Please design the wall that closes each end of the electrics box on our panel-cleaning robot. We need 600 a year, two per robot, and one drawing should serve both ends.

Datum: middle of the box floor's upper face. The wall stands on the floor between sides 290 mm apart, whose bends have a 6 mm inside radius. A flat rim lies on top, 95 mm up. All seams must be watertight.

Two cable sockets sit 130 mm to one side, 15 and 46 mm up. Each has a 20 mm barrel with a flat 9 mm below its axis, a 25 mm flange inside and a 24 mm nut outside; the wall must stop it turning. Latches at one end and hinges at the other use 3 mm rivets at 92 mm either side, 42 and 55 mm up. One such fitting can pull upward with 220 N. Outdoors, with spray.

The wall has to seal, key two sockets and hold a latch or a hinge. A flat plate does it all, so I laser-cut it from 2 mm 5052, which welds well, and powder-coat it after welding, with the holes plugged: 0.08 mm of powder on each side would close a 3.1 mm rivet hole to 2.94 mm.

It measures 290 × 95 mm. The lower corners have a 6 mm radius to follow the bends of the sides, so the weld has no gap to bridge there. The sockets' axes are only 15 mm from the nearest seams and their nuts sweep a radius of 13.9 mm, which leaves 1.1 mm, so a nut would ride on a raised bead. I have the seams welded from outside, and the bead ground flush beside and below the sockets before the wall is coated.

The socket holes are 20.3 mm with a flat 9.15 mm below centre: 0.15 mm of play all round, and the flat takes the torque of the nut. At 31 mm pitch, 11.7 mm of metal stays between them.

Four 3.1 mm holes take the rivets. They go right through into the box, so the rivets are solid ones, set in sealant. The 220 N falls on two of them in shear, 220 / (2 × 7.1) = 16 MPa. As latches and hinges share this pattern, the same wall fits front and rear.

The model, in build123d:

```python
"""Box end wall. Lies flat: x across the box, y up from the glass under the robot. The floor's upper face is y = 57."""

from build123d import *

SHEET = 2
LID_Z = 160
BOX_W = 294
BOX_Z = 55
BOX_BEND = 6
GASKET_GAP = 4
RIM_Z = LID_Z - SHEET - GASKET_GAP - SHEET
FLOOR_Z = BOX_Z + SHEET
LATCH_X = 92
WALL_RIVET_ZS = (99, 112)
RIVET_HOLE = 3.1
SOCKET_X = 130
SOCKET_ZS = (72, 103)  # the nuts come within 1.1 of the seams, whose bead is ground flush there before coating
SOCKET_D = 20
SOCKET_FLAT = 9
PANEL_PLAY = 0.3


def socket_section(play=0):
    """The keyed barrel of a socket, with its flat below."""
    with BuildSketch() as barrel:
        Circle((SOCKET_D + play) / 2)
        with Locations((0, -SOCKET_FLAT - play / 2)):
            Rectangle(SOCKET_D, SOCKET_D, align=(Align.CENTER, Align.MAX), mode=Mode.SUBTRACT)
    return barrel.sketch


with BuildPart() as wall:
    with BuildSketch() as blank:
        with Locations((0, (FLOOR_Z + RIM_Z) / 2)):
            Rectangle(BOX_W - 2 * SHEET, RIM_Z - FLOOR_Z)
        fillet(blank.vertices().group_by(Axis.Y)[0], BOX_BEND)
        with Locations(*[(SOCKET_X, z) for z in SOCKET_ZS]):
            add(socket_section(PANEL_PLAY), mode=Mode.SUBTRACT)
    extrude(amount=SHEET)
    with Locations(*[(s * LATCH_X, z) for s in (-1, 1) for z in WALL_RIVET_ZS]):
        Hole(RIVET_HOLE / 2)

result = wall.part
```
